Design the body of a two-jaw clamp that holds an ultrasonic converter beside a stand. Datum: the upright pivot and the clamp's mid-plane.

- Arm: 8.5 mm bar, its shoulder 20 mm behind the pivot, with a knurled spigot 7.03 mm across and 11 mm long, to be pressed in.
- Jaws: both turn on one 4 mm rivet that grips 16 mm. Their roots are 10.4 mm high, their hubs 12 mm across, and their outer faces run 7 mm from the pivot. They stand 31 to 37 degrees open on a converter and must stop at 38.
- Screws: an M6 thumbscrew closes each jaw from outside, on a line about 18 mm from the pivot. At 0.4 N m it pushes back on this part with 333 N.

The converter weighs 15 N, and its centre is about 73 mm ahead of the pivot. Expect splashes and wiping with 70% ethanol. Yearly need: 1,000.

Both jaws need a slot to swing in and a thread on each flank, so the head is a hollow fan, cast from wax in stainless 304, which withstands the wiping. Pivot and spigot holes are then reamed and the threads tapped.

It is 16 mm high, to suit the rivet, with 2.5 mm above and below an 11 mm slot. The jaws so have 0.3 mm of play each way.

The flanks flare at 27 degrees. A screw square to them meets a jaw that is 31 to 37 degrees open within 10 degrees of square. A boss 6 mm high on the 2.5 mm wall gives about 8.5 mm of thread, of which the screw fills at least 6. At the mouth the walls are cut back to 38 degrees, where they stop the jaws.

About 12 mm of solid metal behind the slot takes the whole spigot. The converter bends this joint with 15 × 0.093 = 1.4 N m; 4.5 mm of metal lies above and below the hole.

The part in FreeCAD (millimetres):

```python
"""Clamp head."""

import FreeCAD as App
import Part
from FreeCAD import Vector
from math import cos, radians, sin

THREAD = 6
SPIGOT_D = 7
HEAD_BACK, HEAD_NECK, HEAD_SIDE, HEAD_FLARE, HEAD_FRONT = 20, 4.8, 41.5, 27, 21.5
HEAD_T = 16
HEAD_WALL = 2.5
HEAD_NUT = 34
HEAD_NUT_D = 11.5
HEAD_NUT_H = 6
PIVOT_HOLE = 4.1
JAW_OUT = 7
JAW_OPEN = 38


def polar(r, angle):
    return Vector(r * cos(radians(angle)), r * sin(radians(angle)), 0)


def head_screw(side):
    """Where a jaw's screw meets the outside of the clamp head's wall, and the way outward."""
    along = polar(1, side * HEAD_FLARE)
    return Vector(-HEAD_BACK, side * HEAD_NECK, 0) + along * HEAD_NUT, polar(1, side * (90 + HEAD_FLARE))


def head_room():
    """The hollow in which the jaws swing; its mouth stops them when they are wide open."""
    height = HEAD_T - 2 * HEAD_WALL
    start = Vector(-HEAD_BACK, HEAD_NECK, 0) + polar(HEAD_WALL, HEAD_FLARE - 90)
    near = start + polar(12.5, HEAD_FLARE)
    # the mouth begins where the back of the open jaw meets the wall
    out = polar(1, JAW_OPEN + 90)
    mouth = start + polar((JAW_OUT - start.dot(out)) / out.dot(polar(1, HEAD_FLARE)), HEAD_FLARE)
    far = polar(40, JAW_OPEN) + out * JAW_OUT
    upper = [near, mouth, far]
    lower = [Vector(p.x, -p.y, 0) for p in reversed(upper)]
    outline = Part.makePolygon(upper + lower + [near])
    outline.translate(Vector(0, 0, -height / 2))
    room = Part.Face(outline).extrude(Vector(0, 0, height))
    # the two upright edges at the back
    back = [e for e in room.Edges
            if abs(e.CenterOfMass.x - near.x) < 0.01 and abs(e.CenterOfMass.z) < 0.01]
    return room.makeFillet(2, back)


machined = True

corner = Vector(-HEAD_BACK, HEAD_NECK, 0) + polar(HEAD_SIDE, HEAD_FLARE)
other = Vector(corner.x, -corner.y, 0)
sides = Part.makePolygon([corner, Vector(-HEAD_BACK, HEAD_NECK, 0), Vector(-HEAD_BACK, -HEAD_NECK, 0), other])
front = Part.Arc(other, Vector(HEAD_FRONT, 0, 0), corner).toShape()
fan = Part.Face(Part.Wire(sides.Edges + [front]))
fan.translate(Vector(0, 0, -HEAD_T / 2))
head = fan.extrude(Vector(0, 0, HEAD_T))
head = head.makeFillet(0.8, [e for e in head.Edges if abs(e.CenterOfMass.z) > HEAD_T / 2 - 0.01])

screws = [head_screw(1), head_screw(-1)]
head = head.multiFuse([Part.makeCylinder(HEAD_NUT_D / 2, HEAD_NUT_H, p, out) for p, out in screws]).removeSplitter()
head = head.cut(head_room())
if machined:
    head = head.cut(Part.makeCylinder(PIVOT_HOLE / 2, 2 * HEAD_T, Vector(0, 0, -HEAD_T)))
    depth = HEAD_NUT_H + 1
    for p, out in screws:
        head = head.cut(Part.makeCylinder(THREAD / 2, 2 * depth, p - out * depth, out))  # M6
    head = head.cut(Part.makeCylinder(SPIGOT_D / 2, HEAD_BACK, Vector(-HEAD_BACK, 0, 0), Vector(1, 0, 0)))

result = head.removeSplitter()
Part.show(result)
```
